- Catches the turning latch of an incubator's inner glass door and holds the door on its seal.
- Datum: midpoint between two M4 nuts in the front frame's face, 64 mm apart, one above the other. "Inboard" is towards the door.
- The latch turns about an axis 65 mm inboard. Its tongue is 24 mm wide with ramped edges and sweeps in from above or below. It ends 6 mm outboard of the datum; its corners reach 7 mm. Its outer face runs 13 mm in front of the frame.
- The pane's edge is 5 mm inboard and must swing out freely. The door seal begins 8 mm inboard.
- The outer door closes to 18 mm in front of the frame; its own seal begins 15 mm outboard.
- Load: a 50 N pull on the latched door.
- Must also fit the other side of the frame, turned round.
- Wiped with ethanol. 3,000 a year.

The tongue needs a roof to run under, 13 mm off the frame, and the pane must still pass it. A hooked strip of 1.5 mm stainless 304 gives both, and bare stainless has no coating for the tongue to wear through. The lip folds back over the foot with only 11.5 mm between them, so the blank is bent in a slide tool, where a brake punch would be cramped.

- **Lip.** Its edge lies 2 mm inboard: 8 mm over the tongue, yet 3 mm clear of the pane.
- **Lip length 32 mm.** It covers the 24 mm tongue and leaves both screws open to the driver.
- **Strength.** With 50 N at the lip's edge, the bend sees 50 x 12.5/(32 x 1.5²/6) = 52 MPa, about a quarter of the yield of 304. The seal's push comes on top and is to be measured.
- **Wall.** It stands almost 10 mm outboard, so the tongue's corners pass with nearly 3 mm to spare.
- **Height.** The lip's outer face is 14.5 mm off the frame, 3.5 mm short of the outer door.
- **Symmetry.** Both ends are alike, so it can be turned round for the other side.

CAD program (CadQuery, mm):

```python
"""Keeper."""

import cadquery as cq

PLATE = 1.5
CLEAR = 4.8
GLASS = 5
GLASS_BACK = -5
GLASS_FRONT = GLASS_BACK - GLASS
TONGUE = 3
KEEPER_PITCH = 64

SIDES = (-1, 1)

wall, lip, half = 10.5, GLASS_FRONT - TONGUE - PLATE / 2, KEEPER_PITCH / 2 + 8
outer, inner = wall + PLATE / 2, wall - PLATE / 2

# Sheet bent at an inside radius of one thickness
keeper = (
    cq.Workplane("XY")
    .workplane(offset=-half)
    .moveTo(-6.5, 0)
    .lineTo(outer - 2 * PLATE, 0)
    .tangentArcPoint((2 * PLATE, -2 * PLATE))
    .lineTo(outer, lip + 1.5 * PLATE)
    .tangentArcPoint((-2 * PLATE, -2 * PLATE))
    .lineTo(-2, lip - PLATE / 2)
    .lineTo(-2, lip + PLATE / 2)
    .lineTo(inner - PLATE, lip + PLATE / 2)
    .tangentArcPoint((PLATE, PLATE))
    .lineTo(inner, -2 * PLATE)
    .tangentArcPoint((-PLATE, PLATE))
    .lineTo(-6.5, -PLATE)
    .close()
    .extrude(2 * half)
)

for side in SIDES:
    keeper = keeper.cut(
        cq.Workplane("XY")
        .box(30, lip + 4 + 20, half - 16)
        .translate((5, (lip + 4 - 20) / 2, side * (half + 16) / 2))
    )

holes = cq.Workplane("XZ").rarray(1, KEEPER_PITCH, 1, 2).circle(CLEAR / 2).extrude(4)
keeper = keeper.cut(holes)

result = keeper
```
